A benchtop machine of 60 kg, loaded, stands on four levelling feet, and this cross-member passes the load of two of them into the side walls of the base. The walls are 631.6 mm apart inside and each offers clearance holes for two M6 screws, 20 mm apart fore and aft; the feet have M10 studs that screw up from below at 280 mm either side of mid-length, and on an uneven bench two feet may carry everything, 295 N each. On top, an earth terminal bar is held by two M4 screws 82 mm apart, centred 215 mm right of the middle, and with two cross-members in each machine the yearly need is 600.

Each foot stands 35.8 mm inside its wall, so 295 N bends the bar with 10,600 N mm. At the weakest section, through the M10 hole, 28.1 mm of width is left, and the stress is about 6 MPa. Strength is therefore no problem, and thread length settles the height: 19.05 mm of aluminium gives the M10 stud nearly two diameters of thread, tapped right through so that the foot can be adjusted.

6061-T6 flat bar of 38.1 x 19.05 mm is sawn a little long, milled square at both ends to 631.6 mm, then drilled and tapped. The walls also carry the columns of the bridge, and three deck bars of the same length hold them apart 101.6 mm higher up. A foot bar 0.5 mm too short would tip each column out by 0.7 mm at the beam, 300 mm above the deck bars, so its length is kept within 0.1 mm of theirs. Two M6 threads, 16 mm deep, enter each end. They stop short of the foot's hole, which begins 30.8 mm from the end. The ends have no dowels, because the deck bars' dowels already align the walls fore and aft and in height.

The two M4 threads for the earth bar go 10 mm into the top face.

CAD program (build123d, mm):

```python
"""Foot bar."""

import math
from collections import namedtuple
from build123d import *

PITCH = {2: 0.4, 3: 0.5, 4: 0.7, 5: 0.8, 6: 1, 8: 1.25, 10: 1.5}
UP = (0, 0, 1)
DOWN = (0, 0, -1)
BOTH = (-1, 1)
BASE_W = 657
FRAME_T = 12.7
BAR_W, BAR_H, BAR_SCREWS = 38.1, 19.05, 20
FOOT_X = 280
INNER = BASE_W / 2
SPAN = INNER - FRAME_T
EARTH_BAR_X = 215
EARTH_BAR_SCREWS = 82
Holes = namedtuple("Holes", "name at along d depth blind tap pitch thread ream head sink", defaults=(False, 0, 0, 0, 0, None, 0))


def tapped(name, at, along, m, depth, blind=True, pitch=None):
    pitch = pitch or PITCH[m]
    return Holes(name, at, along, round(m - pitch, 1), depth + 2.5 * pitch * blind, blind, m, pitch, depth)


def mouths(holes, down=0):
    """A place in each hole, z pointing out of it."""
    return [Plane(Vector(p) + Vector(holes.along) * down, z_dir=-Vector(holes.along)).location for p in holes.at]


def bore(sets):
    """Cuts sets of holes from the part that is being built."""
    for h in sets.values():
        r, wide = h.d / 2, (h.tap or h.ream or h.d) / 2
        side = [(wide, 0)]
        if h.head:
            side = [(h.head[0] / 2, 0), (h.head[0] / 2, -h.head[1]), (wide, -h.head[1])]
        if h.sink:
            side = [(h.sink / 2, 0), (wide, wide - h.sink / 2)]
        if h.blind and wide > r:
            side += [(wide, -h.thread), (r, -h.thread)]
        side += [(r, -h.depth), (0, -h.depth - r / math.tan(math.radians(59)))] if h.blind else [(wide, -h.depth), (0, -h.depth)]
        cutter = turned([(0, 0), *side] if h.depth else [(0, 0), *side[:2], (0, side[1][1])])
        with Locations(*mouths(h)):
            add(cutter, mode=Mode.SUBTRACT)


def named(*sets):
    return {h.name: h for h in sets}


def outline(points):
    """A sketch through corners (x, y) or (x, y, radius)."""
    if sum(a[0] * b[1] - b[0] * a[1] for a, b in zip(points, [*points[1:], points[0]])) < 0:
        points = points[::-1]
    with BuildSketch() as s:
        Polygon(*[p[:2] for p in points], align=None)
        for x, y, r in (p for p in points if len(p) == 3):
            fillet(s.vertices().sort_by_distance((x, y, 0))[0], r)
    return s.sketch


def turned(points):
    """A solid of revolution about z through (radius, z)."""
    with BuildPart() as p:
        revolve(Plane.XZ * outline(points), Axis.Z)
    return p.part


ENDS = (("left end", -1), ("right end", 1))
BAR_ENDS = [tapped(name, [(s * SPAN, j * BAR_SCREWS / 2, 0) for j in BOTH], (-s, 0, 0), 6, 16) for name, s in ENDS]
FOOT_BAR_HOLES = named(*BAR_ENDS, tapped("feet", [(s * FOOT_X, 0, -BAR_H / 2) for s in BOTH], UP, 10, BAR_H, False),
                       tapped("earth bar", [(EARTH_BAR_X + s * EARTH_BAR_SCREWS / 2, 0, BAR_H / 2) for s in BOTH], DOWN, 4, 10))
holes = FOOT_BAR_HOLES

with BuildPart() as p:
    Box(2 * SPAN, BAR_W, BAR_H)
    bore(holes)

result = p.part
```
